This part holds the clamp of a laser cleaning head away from a robot's tool face. The tool face is ISO 9409-1-50-4-M6: four M6 threads on a 50 mm circle, a 31.5 mm recess 6 mm deep, and a 6 mm pin hole on the same circle, midway between two threads. The clamp's flat underside lies 90 mm in front of that face, on the same axis; it has a square pocket, 15 mm wide and 4 mm deep with 1.5 mm corners, and an M6 countersunk screw through its middle that reaches 17 mm past the underside. The head weighs 10 kg, centred 28.5 mm beyond the underside, and may hang in any direction. A fibre needs 70 mm of free length beside the part. Yearly need: 200.

Ten kilograms hanging sideways is 98 N, and it acts 110 mm from where a slim stem would leave its disc. That is 10.8 N m. A 20 mm round bar in 6061 sees 14 MPa and sags less than 0.1 mm, so there is no call for steel on the end of the arm.

Disc and stem are turned from one bar, which avoids a joint at the most loaded place; a 1 mm bevel eases that corner. The disc is 60 mm across and 8 mm thick, just enough to carry the M6 heads. A spigot 4 mm high centres it, and a reamed hole takes the pin. The stem is 82 mm long, so the fibre has room.

The far end is milled to a 14.84 mm square, about the largest that fits in a 20 mm bar with these corners. It keeps the clamp from turning. It is 3.8 mm long in a 4 mm pocket, so the screw pulls the clamp onto the stem's shoulder and not onto the square's end. The M6 thread is 23 mm deep.

CAD program (build123d, mm):

```python
"""Stem. Disc and stem are one piece."""

import math
from typing import NamedTuple
from build123d import *

SLIP = 0.04  # off a spigot that pilots
LEAD = 0.5  # lead-in chamfer
PITCH = {2.5: 0.45, 3: 0.5, 4: 0.7, 5: 0.8, 6: 1, 8: 1.25, 12: 1.5, 20: 1.5}
CLEAR = {3: 3.4, 4: 4.5, 5: 5.5, 6: 6.6, 8: 9}
ISO_PCD = 50
ISO_PILOT = 31.5
ISO_PIN = 6
DISC_D, DISC_T, DISC_SPIGOT = 60, 8, 4
STEM_D, STEM_L = 20, 82
TENON_W = 15
TENON_R = 1.5
TENON_L = 3.8
TENON_PLAY = 0.16  # off its width, so that the clamp's screw draws the shoulder home


class Holes(NamedTuple):
    """Like holes, drilled into the face that `plane` looks out of. kind: "drill", "ream", "tap" or "flat" (flat-bottomed)."""
    plane: Plane
    spots: tuple
    d: float
    depth: float
    kind: str = "drill"
    blind: bool = False
    sink: float = 0  # diameter of a 90 degree countersink

    @property
    def pilot(self):
        """Diameter and depth of the drill that goes ahead of a tap or reamer."""
        if self.kind == "tap":
            return round(self.d - PITCH[self.d], 1), self.depth + 3 * PITCH[self.d]
        return (self.d - 0.15, self.depth + 1) if self.kind == "ream" else (self.d, self.depth)


def polar(radius, angle):
    return radius * math.cos(math.radians(angle)), radius * math.sin(math.radians(angle))


def circle_of(pcd, count, start=None):
    """Evenly spaced spots; they straddle the x axis unless a start angle is given."""
    return tuple(polar(pcd / 2, (180 / count if start is None else start) + k * 360 / count) for k in range(count))


def above(z):
    return Plane.XY.offset(z)


def behind(plane):
    return Plane(plane.origin, plane.x_dir, -plane.z_dir)


def below(z):
    return behind(above(z))


def chamfered(corners):
    """Radius and z of a half section given as (diameter, z), or (diameter, z, chamfer) where the corner is broken."""
    points, out = [Vector(c[0] / 2, c[1]) for c in corners], []
    for k, corner in enumerate(corners):
        sides = (points[k - 1], points[(k + 1) % len(points)])
        out += [points[k] + (p - points[k]).normalized() * corner[2] for p in sides] if len(corner) > 2 else [points[k]]
    return [(p.X, p.Y) for p in out]


def half_section(corners):
    with BuildSketch(Plane.XZ) as section:
        Polygon(*chamfered(corners), align=None)
    return section.sketch


def hole_shape(holes):
    corners = [(0, 1), (holes.sink + 2, 1), (holes.d, (holes.d - holes.sink) / 2)] if holes.sink else [(0, 0), (holes.d, 0)]
    corners.append((holes.d, -holes.depth - (holes.blind and holes.kind == "ream")))
    if holes.blind and holes.kind == "tap":
        corners += [(holes.pilot[0], -holes.depth), (holes.pilot[0], -holes.pilot[1])]
    with BuildPart() as hole:
        revolve(half_section([*corners, (0, corners[-1][1])]))
    return hole.part


def drill(*patterns):
    """Cuts hole patterns in the part that is being built."""
    cutters = []
    for holes in patterns:
        shape = hole_shape(holes)
        cutters += [holes.plane * Pos(spot) * shape for spot in holes.spots]
    add(cutters, mode=Mode.SUBTRACT)


STEM_END = DISC_T + STEM_L
STEM_PROFILE = [(0, -DISC_SPIGOT), (ISO_PILOT - SLIP, -DISC_SPIGOT, LEAD), (ISO_PILOT - SLIP, 0), (DISC_D, 0, LEAD), (DISC_D, DISC_T, 0.3),
                (STEM_D, DISC_T, 1), (STEM_D, STEM_END + TENON_L, 0.3), (0, STEM_END + TENON_L)]
STEM_HOLES = [Holes(below(0), circle_of(ISO_PCD, 4), CLEAR[6], DISC_T), Holes(below(0), circle_of(ISO_PCD, 1, 0), ISO_PIN, DISC_T, "ream"),
              Holes(above(STEM_END + TENON_L), ((0, 0),), 6, 23, "tap", blind=True)]

with BuildPart() as stem:
    revolve(half_section(STEM_PROFILE))
    with BuildSketch(above(STEM_END)):
        Circle(STEM_D)
        RectangleRounded(TENON_W - TENON_PLAY, TENON_W - TENON_PLAY, TENON_R, mode=Mode.SUBTRACT)
    extrude(amount=TENON_L, mode=Mode.SUBTRACT)
    drill(*STEM_HOLES)

result = stem.part
```
